- Upper bearing of an upright plunger that carries a copy lathe's cutter.
- Plunger: ground steel, 29.96 mm, stroke 50 mm.
- Housing: a steel sleeve, 50 mm outside, bored 40 mm from its top end, which is the datum. A wiper ring takes the first 4 mm. A slot in the sleeve begins 75 mm down.
- An oiler enters the sleeve's wall 16 mm below the top.
- The cutter takes 300 N sideways, 128 mm above the datum. The plunger's lower bearing is centred 338 mm below it.
- Play shows directly in the turned work.
- Wood dust around. 300 a year.

With the bush's middle 34 mm below the datum, the side load on it is 300 × 466 / 304 = 460 N. Over 30 × 60 mm this is 0.26 MPa, so length serves guidance more than strength. Sixty millimetres is two plunger diameters and ends well above the slot.

Oiled phosphor bronze on ground steel takes slow reciprocating motion with little play. The bush is turned from bronze tube.

It is held by a press fit, 40.08 mm in 40. Pressing closes the bore by about 0.05, so I turn it to 30.05. It ends near 30.00 and leaves 0.04 mm on the plunger without reaming in place.

An 8 mm wide groove around the outside lies level with the oiler, and a 3 mm hole leads from it to the bore. The bush can therefore be pressed in at any angle.

CAD program (CadQuery, mm):

```python
"""Plunger bush. Oil reaches its bore by a groove under the sleeve's oiler and a cross hole.

z = 0 is the bush's lower end, 64 below the sleeve's top end, and z points up.
The sleeve is called quill here; QUILL_Z and BUSH_OILER_Z are heights above the floor.
"""

import cadquery as cq

QUILL_Z = 558
QUILL_L = 340
PLUNGER_D = 30
GUIDE_BUSH_L, GUIDE_BUSH_GRIP, GUIDE_BUSH_CLOSES = 60, 0.08, 0.05  # its bore is turned large by what the press closes it
BUSH_OILER_Z, OIL_GROOVE_W, OIL_GROOVE_D, OIL_HOLE = 882, 8, 37, 3
GUIDE_BUSH_D = 40
WIPER_RING_H = 4
GUIDE_BUSH_Z = QUILL_L - WIPER_RING_H - GUIDE_BUSH_L
LEAD = 0.5

d, groove = GUIDE_BUSH_D + GUIDE_BUSH_GRIP, BUSH_OILER_Z - QUILL_Z - GUIDE_BUSH_Z

# The bush, chamfered outside and in its bore at both ends
bush = (
    cq.Workplane("XY")
    .circle(d / 2)
    .circle((PLUNGER_D + GUIDE_BUSH_CLOSES) / 2)
    .extrude(GUIDE_BUSH_L)
    .faces("|Z")
    .edges()
    .chamfer(LEAD)
)

# The oil groove around it
oil_groove = (
    cq.Workplane("XY", origin=(0, 0, groove - OIL_GROOVE_W / 2))
    .circle(d / 2 + 1)
    .circle(OIL_GROOVE_D / 2)
    .extrude(OIL_GROOVE_W)
)

# The cross hole, through the -X wall only
oil_hole = (
    cq.Workplane("YZ", origin=(0, 0, groove))
    .circle(OIL_HOLE / 2)
    .extrude(-GUIDE_BUSH_D)
)

result = bush.cut(oil_groove).cut(oil_hole)
```
